This piece is the root of a feed handle on a drill. It rocks on a pin and works a clutch shaft with its inner end. Take the pin's axis as datum.

The pin is 5 mm across and sits in a hub slot 8.1 mm wide; the hub's rim is 6.5 mm outside the pin. The clutch shaft's axis lies 20 mm inside the pin. The shaft is 19.9 mm across and has a groove 7.1 mm wide with a 5.6 mm core; the groove's outer edges have 1.2 mm chamfers, which clear the leaning handle. As the handle leans from 5° to 28° off square, the shaft must move 5.2 mm.

Outward, a 12.7 mm steel bar begins 12 mm from the pin. It must come off with hand tools, and its end may be bored. The operator pulls with 200 N in any direction, 142 mm from the pin. Three go into each machine: 4,500 a year.

The lever follows from the stroke: 5.2 / (sin 28° − sin 5°) gives about 13.5 mm from pin to tip. The tip is a 7 mm ball, so it rolls in the groove at every angle. A pull along the shaft's axis puts 200 × 142 / 13.5 = 2.1 kN on it, which calls for hardened and tempered 42CrMo4, nickel plated.

The bar screws onto an M10 stud and seats on a 12.7 mm shoulder. The weakest place is the thread's relief, 7.8 mm across. If the bar works slack, the stud alone carries 200 N × 129 mm = 26 N m there, or about 560 MPa, which this steel bears. The relief has 1 mm corner radii to keep cracks from starting.

Flats bring the body to 8 mm for the slot and run 10 mm past the pin, beyond the hub's rim. The 5.1 mm hole turns freely on the pin. The piece is turned in two chuckings, then milled and drilled.

The model, in CadQuery:

```python
"""Pivot."""

from math import cos, radians, sin
import cadquery as cq

SIDES = (-1, 1)


def polar(radius, angle):
    return radius * cos(radians(angle)), radius * sin(radians(angle))


ARM_D = 12.7
PIN_D = 5
LEVER = 13.5
TIP_D = 7
PIVOT_T = 8
PIVOT_TOP = 12
TIP_NECK = polar(TIP_D / 2, 42)
TIP_SIDE = polar(TIP_D / 2, -24)
STUD_D, STUD_END, RELIEF_D, RELIEF_L, RELIEF_R = 10, PIVOT_TOP + 13, 7.8, 3, 1  # the thread that carries the arm, and its rounded relief
PIVOT_FLAT = 10

pivot = (
    cq.Workplane("XZ")
    .moveTo(0, -LEVER - TIP_D / 2)
    .threePointArc((TIP_SIDE[0], TIP_SIDE[1] - LEVER), (TIP_NECK[0], TIP_NECK[1] - LEVER))
    .lineTo(3.1, 4.3 - LEVER)
    .lineTo(ARM_D / 2, ARM_D / 2 + 3 - LEVER)
    .lineTo(ARM_D / 2, PIVOT_TOP)
    .lineTo(RELIEF_D / 2 + RELIEF_R, PIVOT_TOP)
    .tangentArcPoint((-RELIEF_R, RELIEF_R))
    .lineTo(RELIEF_D / 2, PIVOT_TOP + RELIEF_L - RELIEF_R)
    .tangentArcPoint((RELIEF_R, RELIEF_R))
    .lineTo(STUD_D / 2, PIVOT_TOP + RELIEF_L)
    .lineTo(STUD_D / 2, STUD_END - 1)
    .lineTo(STUD_D / 2 - 1, STUD_END)
    .lineTo(0, STUD_END)
    .close()
    .revolve(360, (0, 0), (0, 1))
)

flats = (
    cq.Workplane("XY", origin=(0, 0, -LEVER))
    .pushPoints([(0, s * (PIVOT_T / 2 + 3)) for s in SIDES])
    .rect(20, 6)
    .extrude(LEVER + PIVOT_FLAT)
)
pin_hole = cq.Workplane("XZ").circle((PIN_D + 0.1) / 2).extrude(PIVOT_T / 2 + 1, both=True)

result = pivot.cut(flats).cut(pin_hole)
```
